A wheel carrier needs a lever by which a tie rod can steer it. Put the datum where the vertical plane through the kingpins meets the carrier's flat inboard face.

The face is 32 mm wide, 16 to either side of the plane, and has two M6 threads, 16 mm deep, at ±9 mm on one level. The tie rod's ball must stand 96 mm from the plane, measured along the vehicle, and 8 mm inboard of the face. Its centre is 18 mm above the level of the threads. An M8 screw holds the ball from above, with 10 mm of spacer and half ball under it.

With a wheel jammed at full lock, the rod loads the ball with 860 N across the lever and 670 N along it. The lever swings with the wheel in spray and grit. 480 are needed each year.

The lever is straight, and the ball's position sets its section. With the ball 8 mm inboard, a bar 16 mm deep has its middle under the ball. The ball's centre is 18 mm up and the stack under it takes 10, so the top lies 8 mm above the threads: again 16 mm. Bright square bar of C45 comes in that size and only needs sawing, drilling and tapping. Zinc plating guards it.

It is 124 mm long. It covers the full 32 mm of the face, and 12 mm remain beyond the centre of the ball's M8 thread, which goes right through.

The weakest section is at the nearer screw hole, 87 mm from the rod: 860 × 0.087 = 75 N·m. With a 6.6 mm hole through it, the bar keeps a modulus of about 400 mm³, so it sees 187 MPa, and about 210 with the load along the bar. C45 carries that; aluminium of the same size would have little in hand.

The model, in FreeCAD:

```python
"""Steering arm. The origin lies in the middle of the bar: in the kingpins' plane, level with the carrier's M6 threads,
and 8 mm inboard of the face on which the brief has its datum. x runs toward the ball, and z up."""

import FreeCAD as App
import Part
from FreeCAD import Vector

CLEAR = {3: 3.4, 4: 4.5, 5: 5.5, 6: 6.6, 8: 9}  # ISO 273 medium
UPRIGHT_W = 32
STEER_BAR = 16
STEER_L = 96
STEER_SCREW_X = 9


def make_steering_arm():
    arm = Part.makeBox(STEER_L + 12 + UPRIGHT_W / 2, STEER_BAR, STEER_BAR,
                       Vector(-UPRIGHT_W / 2, -STEER_BAR / 2, -STEER_BAR / 2))
    holes = [Part.makeCylinder(8 / 2, STEER_BAR + 2, Vector(STEER_L, 0, -STEER_BAR / 2 - 1))]  # M8
    for x in (-STEER_SCREW_X, STEER_SCREW_X):
        holes.append(Part.makeCylinder(CLEAR[6] / 2, STEER_BAR + 2,
                                       Vector(x, -STEER_BAR / 2 - 1, 0), Vector(0, 1, 0)))
    return arm.cut(holes)


result = make_steering_arm()
Part.show(result)
```
